This is the top end of a hanging shaft that carries a turning sample store. Heights are from the top of the shaft tube, which is 32 mm outside and 29 mm inside.

- At assembly the spindle passes up through a bellows with a 40 mm bore.
- 23 to 30 mm: a lip seal for a 38 mm shaft. Its lip runs at 24 to 28 mm.
- 32 to 58 mm: two angular-contact bearings, 30 mm bore.
- 58 to 75 mm: a gear with a 25 mm bore and an 8 mm key.
- 75 to 82 mm: an M25 × 1.5 lock nut.
- Top face, below 85 mm: a sensor magnet, 6 mm across and 3 thick.

For service, seal and bearings are drawn off upwards and refitted from above. The store weighs about 105 kg full. Drive torque is 28 N m, and 56 in a jam. Damp air above, cold dry gas below. 100 yearly.

Everything has to go on from above, so the diameters step down towards the top: 38, 35.5, 30 and 25 mm. The largest passes the bellows with 1 mm all round. A 20° cone between the bearing shoulder and the 38 mm track spreads the seal's lip as it comes down.

The 30 mm journal ends 0.5 mm below the upper bearing's face. The nut therefore clamps gear, both inner rings and shoulder as one stack, and the store hangs from it. A 15 mm spigot centres the spindle in the tube for welding. The magnet sits in a 6.1 mm pocket.

It is turned from 304, which welds to the tube and doesn't rust in the damp. Journal and seal track are ground.

The keyseat is the weak point. At 28 N m its straight flank, 6 mm long and 3.3 mm high at 10.2 mm radius, sees about 140 MPa. A 56 N m jam would bring it to about 280, past the yield of 304, so the nut's clamping has to take part of the torque. As drawn, I don't accept the keyseat: the 17 mm gear has room for a 16 mm key, whose 8 mm flank would see about 210 MPa in a jam. That is still just at the yield, so the nut must also clamp with 5 kN: at a friction of 0.12 and a radius of 15 mm, the gear's seat on the bearing ring then takes 9 of the 56 N m, and the flank sees about 175 MPa. Before the spindle is made, the keyseat must grow from 14 to 16 mm, to run from 58.5 to 74.5 mm.

CAD program (CadQuery, mm):

```python
"""Carousel spindle. The shoulder on the shaft tube is z = 0; the top is threaded M25 x 1.5."""

import cadquery as cq

SHAFT_D, SHAFT_WALL, SHAFT_Z, SPIGOT = 32, 1.5, (365, 1115), 15
BEARING, SEAL = (30, 55, 13), (38, 50, 7)  # bore, outside and width of a 7006 bearing and of the lip seal
ABUTMENT, TRACK_Z = 35.5, (1133, 1143.5)  # a 20 degree cone leads the seal from the bearings' shoulder onto its track
JOURNAL = BEARING[0] + 0.01
CAROUSEL_BEARING_Z, GEAR_Z, SPINDLE_TOP = 1147, (1174, 1190), 1199


def turned(profile):
    """Revolves a profile of (diameter, z)."""
    return (
        cq.Workplane("XZ")
        .polyline([(d / 2, z) for d, z in profile])
        .close()
        .revolve(360, (0, 0, 0), (0, 1, 0))
    )


SHAFT_BORE = SHAFT_D - 2 * SHAFT_WALL


def keyway(width, length, z, floor, out):
    """A round-ended slot or key on the +x side, about height z."""
    return cq.Workplane("YZ", origin=(floor, 0, z)).slot2D(length, width, 90).extrude(out - floor)


WHEEL_BORE, WHEEL_KEY = 25, (8, 14, sum(GEAR_Z) / 2 - SHAFT_Z[1] - 1, 8.5)  # keyway DIN 6885
SPINDLE_L = SPINDLE_TOP - SHAFT_Z[1]
JOURNAL_Z = CAROUSEL_BEARING_Z - SHAFT_Z[1], CAROUSEL_BEARING_Z - SHAFT_Z[1] + 2 * BEARING[2] - 0.5
SEAL_TRACK = [z - SHAFT_Z[1] for z in TRACK_Z]

(seat, step), top, (low, high) = JOURNAL_Z, SPINDLE_L, SEAL_TRACK
result = turned([
    (0, -SPIGOT), (SHAFT_BORE - 2.1, -SPIGOT), (SHAFT_BORE - 0.1, 1 - SPIGOT), (SHAFT_BORE - 0.1, 0),
    (SHAFT_D, 0), (SHAFT_D, low - 3), (SEAL[0], low), (SEAL[0], high),
    (ABUTMENT, seat), (JOURNAL, seat), (JOURNAL, step - 0.5), (JOURNAL - 1, step),
    (WHEEL_BORE - 0.02, step), (WHEEL_BORE - 0.02, top - 1), (WHEEL_BORE - 2, top),
    (6.1, top), (6.1, top - 3), (0, top - 3),
]).cut(keyway(*WHEEL_KEY, WHEEL_BORE / 2 + 1))
```
